A small camera drone needs a cover that shields its electronics and also holds its camera. Measure in mm from the machine's centre, z from its underside, nose toward −y.
- Fixing points for 1.4 mm screws: a boss face at (0, −36, 22.3), and two lugs with faces at x = ±22.3, y = 0, z = 28.3. Screws in the lugs may enter no more than 2.8.
- Camera: 19 wide, an M2 thread 3.2 deep in each side on an axis at y = −25.5, z = 38.2. The 12.3 lens reaches 11.2 ahead of that axis. Each thread lies in a side boss 4.4 wide, whose front end is rounded about the axis. The housing is 14 high and, with its socket, reaches 8.7 behind the axis. The pilot sets it between 15 and 30 degrees upward, and it must stay there.
- A warm recorder board, 27 square and corner forward, lies at z = 32 to 33, with plugs up to 36.2.
- Propellers of 20 radius turn at x, y = ±26.5; their blades reach z = 27.
- An aerial leaves at the rear, near z = 35.
- Nothing above z = 55.
- A 20 N knock on the roof.
- Yearly need: 20,000.

A cover that takes knocks and weighs little suits a thin moulded shell: polypropylene, 0.9 mm thick, stiffened by a centre ridge and two ribs.

The cheeks carry the camera directly. Pads inside stand 19 mm apart, and the outer seats are at x = ±11.9, so an M2 × 5 screw passes 2.4 mm of plastic and holds 2.6 mm of thread. The two screws are pivot and clamp in one. Cradles inside hold the camera's holes in line while the screws go in. The hood leaves room for the lens at 38 degrees.

The lower edge dips only at the nose and the two legs, and stays near z = 30 or higher over the rotors. Each leg is 1.5 mm thick under its screw head, so a 4 mm screw enters the lug by 2.5 mm.

Fourteen vents let heat out and are shaped by the core from below. The rear is notched for the aerial. The roof's strength at 20 N is still to be tested.

The model, in CadQuery:

```python
"""Canopy."""

import math
import cadquery as cq

CLEAR_D = 1.6
NOSE_Y = -36
NOSE_Z = 22.3
CANOPY_WALL, CANOPY_FLOOR = 0.9, 15
CANOPY = [(-38, 40, 7.3, 37.5, 7.6, 36.5, 8, 35, 8.5, 29), (-34, 43.5, 8.3, 41, 8.8, 39.7, 9.5, 37.5, 10.3, 30),
          (-30, 46, 9, 43.8, 9.6, 42.4, 10.4, 40, 11.2, 31), (-25, 47.2, 9.7, 45.2, 10.3, 43.8, 11.1, 41.2, 11.7, 32),
          (-19, 47.3, 10, 45.6, 10.6, 44.1, 11.5, 41.5, 12.3, 33), (-13, 47, 10.1, 45.5, 10.9, 43.7, 12.3, 41.3, 14, 34),
          (-8, 46.3, 10.1, 45.1, 11, 43, 14.7, 40.8, 18.6, 33), (-3, 45.1, 10, 44.5, 11, 42.2, 19.4, 38.7, 23, 29),
          (0, 44.2, 9.7, 44, 10.8, 41.9, 21.8, 38.3, 23.7, 28), (3, 43.3, 9.3, 43.4, 10.3, 41.6, 19.6, 38.6, 22.6, 29),
          (8, 41.9, 8.4, 42.4, 9.3, 41, 13.4, 39.3, 15.8, 32), (13, 40.6, 7.3, 41.4, 8, 40.2, 9.8, 38.6, 11, 33),
          (18, 39.3, 6.2, 40.4, 6.8, 39.3, 7.8, 38, 8.5, 33), (23, 38.1, 5.2, 39.5, 5.7, 38.6, 6.4, 37.4, 6.9, 33),
          (28, 36.8, 4.5, 38.8, 4.9, 38, 5.4, 37, 5.8, 33), (36, 35, 3.9, 38.6, 4.1, 38, 4.35, 37.2, 4.6, 33)]
SKIRT = [(-40, 30.6), (-33, 31.3), (-27, 32.1), (-20, 33.3), (-13, 34.4), (-8.7, 33.7), (-5.8, 31.5), (-3.3, 27.6), (-1.8, 25.8), (0, 25.4), (1.8, 25.8),
         (3.3, 27.4), (6, 30.3), (9, 32.3), (13, 33.9), (18, 35), (24, 35.3), (29, 35.7), (32.5, 36.7), (35, 38.1), (37, 39.6)]  # lower edge: y, z
CHIN = [(2, 20.3), (2.4, 24.6), (10.5, 31.4), (10.5, 34)]  # half outline of the nose tab: x, z
FACE = [(-27.6, 51), (-33.2, 43), (-35.9, 35), (NOSE_Y - CANOPY_WALL, 25)]  # the slanted front: y, z
HOOD_R, HOOD_Z, HOOD_BACK = 8.1, 42, -22
LENS_OPENING = [(0, 29), (6, 32.5), (7, 35)]  # lower half outline: x, z
RIDGE = [(-26, 0, 48.3, 1.3), (-20, 0, 48.3, 1.3), (-13, 0, 47.9, 1.3), (-7, 0, 46.8, 1.2), (0, 0, 43.9, 1)]  # y, x, crest, half width
RIB = [(-29, 6.9, 44, 1), (-24, 6.4, 46.7, 1.1), (-18, 6, 47.1, 1.1), (-12, 5.7, 46.9, 1.1), (-3, 4.9, 44.2, 1)]
VENTS = [[(4.9, 8), (7.6, 5.2), (6.4, 13), (5.1, 19), (4.2, 23.8), (3, 23), (3.4, 16)],
         [(7.7, 3.4), (5.9, 1.4), (7.1, -3), (8.5, -0.4)],
         [(1.4, -2.9), (3, -3.4), (4.4, -7), (4.2, -10.5), (1.4, -14)],
         [(1.6, -16.8), (3.6, -14.2), (4.8, -15.4), (4.9, -24.6), (1.6, -24.6)],
         [(7.3, -16.2), (8.5, -14.5), (9.1, -17), (8.8, -25), (7.7, -24)],
         [(12.4, -2.6), (14.3, -2.2), (18.8, -5), (13, -9.8)],
         [(11, 8.2), (17.4, 3), (14.1, 0.7), (11.2, 3.4)]]
VENT_R, TAIL_NOTCH, TAIL_END, AERIAL_HOLE_D = 0.35, (3.2, 27.5), 34.9, 1.2
PIVOT_Y = -25.5
PIVOT_Z = 38.2
CHEEK_X = 11.9
TRUNNION_D, CRADLE_W = 4.4, 0.7  # the camera's side bosses stop in cradles, with their holes in line
LEG_X, LEG_Z, LUG_X = 23.8, 28.3, 22.3
CAMERA_W = 19


def mirrored(half):
    """A closed outline from its half on +x."""
    return half + [(-x, y) for x, y in reversed(half) if x]


def rounded(workplane, outline, radius, depth):
    """A prism with rounded corners."""
    along = cq.selectors.ParallelDirSelector(workplane.plane.zDir)
    return workplane.polyline(outline).close().extrude(depth).edges(along).fillet(radius)


def eased(rows, y):
    """The row at y, on curves that pass through the given rows and never overshoot them."""
    rates = [[(v - u) / (b[0] - a[0]) for u, v in zip(a, b)] for a, b in zip(rows, rows[1:])]
    slopes = [rates[0], *([2 * p * q / (p + q) if p * q > 0 else 0 for p, q in zip(a, b)] for a, b in zip(rates, rates[1:])), rates[-1]]
    k = max(0, min(len(rows) - 2, sum(r[0] <= y for r in rows) - 1))
    h = rows[k + 1][0] - rows[k][0]
    t = (y - rows[k][0]) / h
    return [(1 + 2 * t) * (1 - t) ** 2 * a + t * (1 - t) ** 2 * h * p + t * t * (3 - 2 * t) * b + t * t * (t - 1) * h * q for a, b, p, q in zip(rows[k], rows[k + 1], slopes[k], slopes[k + 1])]


def flip(q):
    return cq.Vector(-q.x, q.y, q.z)


def pod_corners(y):
    """Corners of the half section at y: crown, gutter, rail, valley, shoulder, foot, floor."""
    _, crown, xr, zr, xv, zv, xs, zs, xf, zf = eased(CANOPY, y)
    gutter = min(zr - 0.8, crown - 0.2)
    return [cq.Vector(x, y, z) for x, z in ((0, crown + (crown - gutter) * 0.3), (xr - 0.9, gutter), (xr, zr), (xv, zv), (xs, zs), (xf, zf), (xf + 0.06 * (zf - CANOPY_FLOOR), CANOPY_FLOOR))]


def pod_section(y, wall):
    p = pod_corners(y)
    if wall:
        run = [b - a for a, b in zip(pod_corners(y - 0.5), pod_corners(y + 0.5))]
        legs = [cq.Vector(b.z - a.z, 0, a.x - b.x).normalized() for a, b in zip(p, p[1:])]
        pairs = [(cq.Vector(0, 0, -1), legs[0]), (legs[0], legs[0]), (legs[0], legs[2]), (legs[2], legs[3]), (legs[3], legs[4]), (legs[4], legs[5]), (legs[5], legs[5])]
        inward = [(a + b) * (1 / (1 + a.dot(b))) for a, b in pairs]
        p = [q + n * (wall * math.hypot(1, n.normalized().dot(r))) for q, n, r in zip(p, inward, run)]
        p[6] = cq.Vector(p[6].x, y, CANOPY_FLOOR - 1)
        p[1:3] = [(p[0] + p[1] * 5) * (1 / 6), cq.Vector(p[1].x + 0.2, y, p[1].z - 0.05)]
        p[3] = cq.Vector(max(p[3].x, p[2].x + 0.2), y, p[3].z)
        p[4] = cq.Vector(max(p[4].x, p[3].x + 0.2), y, p[4].z)
        p[5], p[6] = [cq.Vector(max(q.x, p[4].x + more), y, q.z) for q, more in ((p[5], 0.2), (p[6], 1.2))]
    between = lambda a, b, t: p[a] + (p[b] - p[a]) * t
    spans = [(between(0, 1, 0.6), p[1], p[2]), (p[2], p[3], between(3, 4, 0.6)), (between(3, 4, 0.6), p[4], between(4, 5, 0.4)), (between(4, 5, 0.4), p[5], between(5, 6, 0.3))]
    edges = [cq.Edge.makeBezier([flip(spans[0][0]), p[0], spans[0][0]]), *(cq.Edge.makeBezier(list(s)) for s in spans),
             cq.Edge.makeLine(spans[-1][-1], p[6]), cq.Edge.makeLine(p[6], flip(p[6])), cq.Edge.makeLine(flip(p[6]), flip(spans[-1][-1])),
             *(cq.Edge.makeBezier([flip(q) for q in reversed(s)]) for s in reversed(spans))]
    return cq.Wire.assembleEdges(edges)


def pod(wall):
    first, last = CANOPY[0][0], CANOPY[-1][0] - 6 * bool(wall)
    count = round((last - first) / 2)
    return cq.Solid.makeLoft([pod_section(first + (last - first) * k / count, wall) for k in range(count + 1)])


def arch(y, radius, centre, floor):
    """A round arch across x, with legs that spread a little."""
    lean = math.radians(3)
    spring = cq.Vector(radius * math.cos(lean), y, centre + radius * math.sin(lean))
    foot = cq.Vector(spring.x + (spring.z - floor) * math.tan(lean), y, floor)
    return cq.Wire.assembleEdges([
        cq.Edge.makeThreePointArc(spring, cq.Vector(0, y, centre + radius), flip(spring)),
        cq.Edge.makeLine(flip(spring), flip(foot)),
        cq.Edge.makeLine(flip(foot), foot),
        cq.Edge.makeLine(foot, spring),
    ])


def hood(wall):
    stations = [(HOOD_BACK, -4.6), (-25, -1.9), (-28, -0.1), (-31, 0.6), (-34, 0.8), (-38, 0.8)]  # y, rise
    return cq.Solid.makeLoft([arch(y, HOOD_R - wall, HOOD_Z + rise, 33 - wall) for y, rise in stations])


def spindle(rows, side):
    """A rib on the deck that runs out at its ends."""
    wires = []
    for y, x, crest, half in rows:
        feet = [cq.Vector(side * x + way * half * 1.45, y, crest - 2.2) for way in (-1, 1)]
        top = cq.Vector(side * x, y, crest + 2.2)
        wires.append(cq.Wire.assembleEdges([cq.Edge.makeBezier([feet[0], top, feet[1]]), cq.Edge.makeLine(feet[1], feet[0])]))
    return cq.Solid.makeLoft(wires)


def behind_face(depth):
    """All that lies more than depth behind the slanted front."""
    line = [(y + depth * (1 + 0.22 * (z > 38)), z) for y, z in FACE]
    return (
        cq.Workplane("YZ")
        .spline(line, tangents=[(-0.62, -0.78), (0, -1)])
        .lineTo(line[-1][0], 21)
        .lineTo(line[-1][0] - 0.4, 12)
        .lineTo(45, 12)
        .lineTo(45, 55)
        .lineTo(line[0][0] + 3, 55)
        .close()
        .extrude(30, both=True)
    )


def lens_opening():
    half = LENS_OPENING[-1][0]
    return (
        cq.Workplane("XZ")
        .polyline([(-half, HOOD_Z), *[(-x, z) for x, z in reversed(LENS_OPENING[1:])], *LENS_OPENING, (half, HOOD_Z)])
        .threePointArc((0, HOOD_Z + half), (-half, HOOD_Z))
        .close()
        .extrude(60)
        .cut(behind_face(1.3))
    )


def inner_pad(side, x, y, z, half):
    """A drafted rib on the inside of the wall, with a lead-in below, for a screw at (y, z) to draw against."""
    sections = [
        cq.Workplane("XY", origin=(side * (x + 2 + lead_in - rise * 0.01), y, z + rise)).rect(4, 2 * half + rise * 0.05).val()
        for rise, lead_in in ((-half - 0.6, 0.6), (0.2 - half, 0), (9, 0))
    ]
    return cq.Solid.makeLoft(sections, True)


def cradle(side):
    """A quarter round before and above the camera's side boss."""
    r = TRUNNION_D / 2 + 0.1
    sections = [
        cq.Workplane("XY", origin=(side * (CAMERA_W / 2 - CRADLE_W + 2 - rise * 0.01), PIVOT_Y - 1.7, PIVOT_Z + 0.3 + rise))
        .rect(4, 3 + rise * 0.05)
        .val()
        for rise in (0, 9)
    ]
    boss = cq.Workplane("YZ", origin=(-CHEEK_X - 2, PIVOT_Y, PIVOT_Z)).circle(r).extrude(2 * CHEEK_X + 4)
    return cq.Workplane(obj=cq.Solid.makeLoft(sections)).cut(boss)


def screw_seats(side):
    """The raised seats of the camera's screw and the leg's screw."""
    camera = cq.Workplane("YZ", origin=(side * CHEEK_X, PIVOT_Y, PIVOT_Z - 0.4)).slot2D(5.6, 4.2, 80).extrude(-side * 1.3)
    leg = cq.Workplane("YZ", origin=(side * LEG_X, 0, LEG_Z)).circle(1.4).extrude(-side * 1.2)
    return camera.union(leg)


def screw_holes(side):
    """The holes for the screws of one side; side 0 is the nose."""
    if not side:
        return cq.Workplane("XZ", origin=(0, NOSE_Y + 0.5, NOSE_Z)).circle(CLEAR_D / 2).extrude(3)
    camera, leg = (
        cq.Workplane("YZ", origin=(side * (x - 0.5), y, z)).circle(d / 2).extrude(side * 4)
        for x, y, z, d in ((CAMERA_W / 2, PIVOT_Y, PIVOT_Z, 2.2), (LUG_X, 0, LEG_Z, CLEAR_D))
    )
    return camera.union(leg)


def canopy_bodies():
    """The canopy as seen from above, and the room under it with its vents."""
    outer = cq.Workplane(obj=pod(0)).union(hood(0)).union(spindle(RIDGE, 1))
    for side in (1, -1):
        outer = outer.union(spindle(RIB, side))
    outer = outer.intersect(behind_face(0))

    room = cq.Workplane(obj=pod(CANOPY_WALL)).union(hood(CANOPY_WALL)).intersect(behind_face(CANOPY_WALL))
    for side in (1, -1):
        room = (
            room.cut(inner_pad(side, CAMERA_W / 2, PIVOT_Y, PIVOT_Z, 2))
            .cut(cradle(side))
            .cut(inner_pad(side, LUG_X, 0, LEG_Z, 1.4))
        )

    below = (
        cq.Workplane("YZ")
        .spline(SKIRT)
        .lineTo(SKIRT[-1][0], CANOPY_FLOOR - 2)
        .lineTo(SKIRT[0][0], CANOPY_FLOOR - 2)
        .close()
        .extrude(29, both=True)
        .cut(rounded(cq.Workplane("XZ", origin=(0, -33, 0)), mirrored(CHIN), 1, 10))
    )

    base = cq.Workplane("XY", origin=(0, 0, 28))
    half, y = TAIL_NOTCH
    vents = base.circle(AERIAL_HOLE_D / 2).extrude(25)
    for outline in VENTS:
        for side in (1, -1):
            points = [(side * px, py) for px, py in outline]
            vents = vents.union(rounded(cq.Workplane("XY", origin=(0, 0, 28)), points, VENT_R, 25))
    notch = mirrored([(half - 0.5, y), (half + 0.7, y + 12)])
    vents = vents.union(rounded(cq.Workplane("XY", origin=(0, 0, 28)), notch, 2, 25))
    vents = vents.union(cq.Workplane("XY", origin=(0, TAIL_END + 2, 28)).rect(14, 4).extrude(25))
    return outer, [room, below, vents]


canopy, rooms = canopy_bodies()
for room in (*rooms, lens_opening()):
    canopy = canopy.cut(room)
for side in (1, -1):
    canopy = canopy.union(screw_seats(side))
for side in (1, -1, 0):
    canopy = canopy.cut(screw_holes(side))

result = canopy
```
